Four M3 x 25 cap screws hold each carbon propeller of a drone to its motor, and something has to spread their clamping over the hub. The propeller's hub is 44 mm across and 14 mm thick, with a 10 mm centre bore and four holes on a 23 mm circle about the same axis. The motor's threads start at the hub's far side and are 10 mm deep. At full power the propeller pulls with 66 N, takes 3.2 N m and turns at 2,750 rpm, in rain and sun. The part must not reach past the hub's edge into the blades. Eight go on each drone, 480 a year, and customers take them off to change a propeller.

Under bare screw heads the hub would be pressed on about 63 mm² in all. A plain disc covers about 900 mm², but through 3 mm of metal the pressure spreads only at about 30°, from each 5.5 mm head to a circle of 9 mm. That makes about 220 mm² in all and cuts the pressure to less than a third, so the screws can be tightened without crushing the laminate.

A flat disc with five holes is a laser job. I use 3 mm 6061-T6, tumble it so that no burr bites into the hub, and anodise it black against the weather.

The disc is 36 mm across. That leaves 4.8 mm of metal outside the screw holes and keeps its edge 4 mm inside the hub's. The four holes are 3.4 mm on the 23 mm circle, and the centre hole is 10 mm like the hub's. Thickness is tied to the screw: 25 mm less 14 mm of hub and 3 mm of cap leaves 8 mm in the motor, a full grip that stops 2 mm short of the threads' end.

The part in FreeCAD (millimetres):

```python
"""Propeller cap."""

import math

import FreeCAD as App
import Part
from FreeCAD import Vector

CLEAR = {2: 2.4, 3: 3.4, 4: 4.5, 5: 5.5}  # clearance holes, ISO 273
PLATE = 3
PROP_PILOT = 10
PROP_BOLT_D = 23
CAP_D = 36


def sin(degrees):
    return math.sin(math.radians(degrees))


def cos(degrees):
    return math.cos(math.radians(degrees))


def ring(d, count=4, start=45):
    return [(d / 2 * cos(start + 360 * k / count), d / 2 * sin(start + 360 * k / count)) for k in range(count)]


part = Part.makeCylinder(CAP_D / 2, PLATE)
holes = [Part.makeCylinder(PROP_PILOT / 2, PLATE)]
for x, y in ring(PROP_BOLT_D):
    holes.append(Part.makeCylinder(CLEAR[3] / 2, PLATE, Vector(x, y, 0)))

result = part.cut(holes)
Part.show(result)
```
